- Twenty are needed a year, one for each welding positioner.
- The part closes a service opening in the machine's side wall, in front of an oil power unit with a 2.2 kW motor.
- The wall is 3 mm sheet steel. The opening's corners, as x along the machine and z above the floor, are (900, 70), (1660, 70), (1660, 470), (1450, 470) and (900, 200), rounded to 15 mm.
- The wall is free, and may be tapped, up to 30 mm outside the opening.
- Warm air must get out and cool air in with the part closed. The tank's sight glass, near (1050, 140), must stay readable.
- It comes off a few times a year, by hand. Welding dust and spatter are about.
- No load beyond its own weight and handling.

This is a light cover that must breathe, so a flat plate is enough. I cut it by laser from 2 mm S235 and paint it.

It follows the opening and laps it by 20 mm all round. That hides the gap and leaves room for screws in the middle of the lap. Ten M4 screws, one at each side and each corner, hold the thin edge against the wall.

Three rows of ten upright slots, 8 × 80 mm, give about 188 cm² of vent. Two rows sit low, at z = 140, and one high, at z = 390, so warm air leaves above and draws cool air in below. The first low row is centred on x = 1,060, 10 mm beside the sight glass, which puts an 8 mm slot right in front of the glass. Centred on the glass itself, at x = 1,050, a row of ten slots has a 12 mm bar there, between the slots at 1,040 and 1,060, and the plate hides the middle of the glass. Hands grip the plate at its rim, so the cut edges are broken on both faces.

The model, in build123d:

```python
"""Hatch, drawn flat: x runs along the machine, y is the height above the floor, and z the thickness, from the outer face to the wall."""

from functools import cache
from build123d import *

CLEAR = {3: 3.4, 4: 4.5, 6: 6.6, 8: 9, 10: 11, 12: 13.5, 16: 17.5}  # ISO 273 medium
HATCH, HATCH_LAP, HATCH_T = [(900, 70), (1660, 70), (1660, 470), (1450, 470), (900, 200)], 20, 2  # in the far wall, over the power unit
VENTS, VENT, VENT_PITCH, VENT_COUNT = [(1060, 140), (1540, 140), (1540, 390)], (8, 80), 20, 10  # the first row has a slot over the tank's sight glass, at x = 1050
WINDOW_R = 15


def filled(edges):
    face = Face(Wire(edges))
    return face if face.normal_at().Z > 0 else -face


def window(points, radius=WINDOW_R):
    outline = filled(Wire.make_polygon(points).edges())
    return outline.fillet_2d(radius, outline.vertices())


HATCH_SCREWS = [tuple(edge @ 0.5)[:2] for edge in window(HATCH).outer_wire().offset_2d(HATCH_LAP / 2).edges()]


@cache
def make_hatch():
    with BuildPart() as hatch:
        with BuildSketch():
            add(window(HATCH))
            offset(amount=HATCH_LAP)
            with Locations(*VENTS), GridLocations(VENT_PITCH, 0, VENT_COUNT, 1):
                SlotOverall(VENT[1], VENT[0], rotation=90, mode=Mode.SUBTRACT)
        extrude(amount=HATCH_T)
        with Locations(*HATCH_SCREWS):
            Hole(CLEAR[4] / 2)
    return hatch.part


result = make_hatch()
```
